- Lid over the electronics at the back of a robot joint; in view, and knocked now and then.
- Datum: joint axis z; x points to the side where the next link leaves.
- The housing is 118 mm across with a 3.5 mm wall. Its rim slants in a curve: z = 5 at x = -59, 11 at -34, 32 at 0, 54 at 36, 61 at 59.
- A foam strip, 2 x 2 mm, seals on the rim and should be squeezed by 25 to 40%, to between 1.5 and 1.2.
- Three pillars with M3 threads, tops at z = 54.6, stand 48 mm from the axis at 60°, 180° and 300°.
- Inside, a circuit board 106 mm across lies at z = 28 to 30, and wires rise to z = 58.
- It comes off for service.
- 300 a year.

The slanting rim makes a shape that bends badly from sheet, and at 300 a year a simple aluminium mould beats printing on finish and price. PC-ABS takes knocks well.

The mould opens along the axis, so everything leans that way. The outside starts at a radius of 60 and draws in by 0.8°. At the rim's highest point it still measures 59.1, so the cap never falls inside the housing's 59.

Walls are 3.2 mm and the roof 2.4. The roof slopes by 3° through z = 66 on the axis and clears the wires, with its edge rounded to 8 mm. Along the rim an outer lip reaches to 0.5 mm from the housing and hides the foam strip, which lies in a rebate behind it. The rebate leaves the strip 1.5 mm along the axis; square to the rim that is 1.5 where it runs level and about 1.2 where it is steepest.

Three hollow posts reach down to the pillars. Their 2.8 mm floors take M3 screws from outside, with the heads deep in the post.

The part in CadQuery (millimetres):

```python
"""Large cap."""

import math
import cadquery as cq

CAP_WALL = 3.2
CAP_ROOF = 2.4
CAP_FLOOR = 2.8
CAP_DRAFT = 0.8
CAP_SEAM = 0.5
GASKET = 1.5
GASKET_INSET = 0.45
BOARD = 1.6
BOARD_POST = 15
POST_ANGLES = (60, 180, 300)


class LARGE:
    d = 118
    shield = 13
    rim = [(-59, 5), (-34, 11), (0, 32), (36, 54), (59, 61)]
    top = 66
    slope = 3
    crown = 8
    cap_post = 25
    post_r = 48


CLEAR = {2: 2.4, 3: 3.4, 4: 4.5, 5: 5.5, 6: 6.6, 8: 9, 10: 11}


def polar(r, angle, *z):
    return (r * math.cos(math.radians(angle)), r * math.sin(math.radians(angle)), *z)


def over_rim(j, lift=0):
    """All that lies above the seam between housing and cap."""
    seam = [(x, z + lift) for x, z in j.rim]
    (x0, z0), (x1, z1) = seam[0], seam[-1]
    return (
        cq.Workplane("XZ")
        .moveTo(x0 - 4, z0 - 0.3)
        .spline([*seam[1:-1], (x1 + 4, z1 + 0.5)], includeCurrent=True)
        .lineTo(j.d, z1 + 0.5)
        .lineTo(j.d, 2 * j.top)
        .lineTo(-j.d, 2 * j.top)
        .lineTo(-j.d, z0 - 0.3)
        .close()
        .extrude(j.d, both=True)
    )


def cap_seat(j):
    return j.shield + BOARD_POST + BOARD + j.cap_post


def cap_body(j, wall=0, roof=0):
    r, high = j.d / 2 + 1 - wall, j.top + 10
    rise = math.tan(math.radians(j.slope))
    above = (
        cq.Workplane(cq.Plane(origin=(0, 0, j.top - roof), xDir=(1, 0, rise), normal=(-rise, 0, 1)))
        .rect(3 * j.d, 3 * j.d)
        .extrude(j.top)
    )
    cone = cq.Solid.makeCone(r, r - high * math.tan(math.radians(CAP_DRAFT)), high)
    return cq.Workplane(obj=cone).cut(above).faces(">Z").edges().fillet(j.crown - wall)


def post_cones(j, z, r1, r2):
    return (
        cq.Workplane("XY")
        .pushPoints([polar(j.post_r, a, z) for a in POST_ANGLES])
        .eachpoint(lambda loc: cq.Solid.makeCone(r1, r2, 20).moved(loc))
    )


def cap_hollow(j):
    """With the rebate in which the gasket lies, behind the rim's lip."""
    return (
        cq.Workplane("XY")
        .circle(j.d / 2 - GASKET_INSET)
        .extrude(j.top)
        .cut(over_rim(j, GASKET))
        .union(cap_body(j, CAP_WALL, CAP_ROOF))
        .cut(post_cones(j, cap_seat(j), 4.4, 4.8))
    )


j = LARGE

screw_holes = (
    cq.Workplane("XY", origin=(0, 0, cap_seat(j) + CAP_FLOOR))
    .pushPoints([polar(j.post_r, a) for a in POST_ANGLES])
    .circle(CLEAR[3] / 2)
    .extrude(-CAP_FLOOR)
)

cap = (
    cap_body(j)
    .cut(cap_hollow(j))
    .intersect(over_rim(j, CAP_SEAM))
    .cut(post_cones(j, cap_seat(j) + CAP_FLOOR, 3, 3.4))
    .cut(screw_holes)
)

result = cap
```
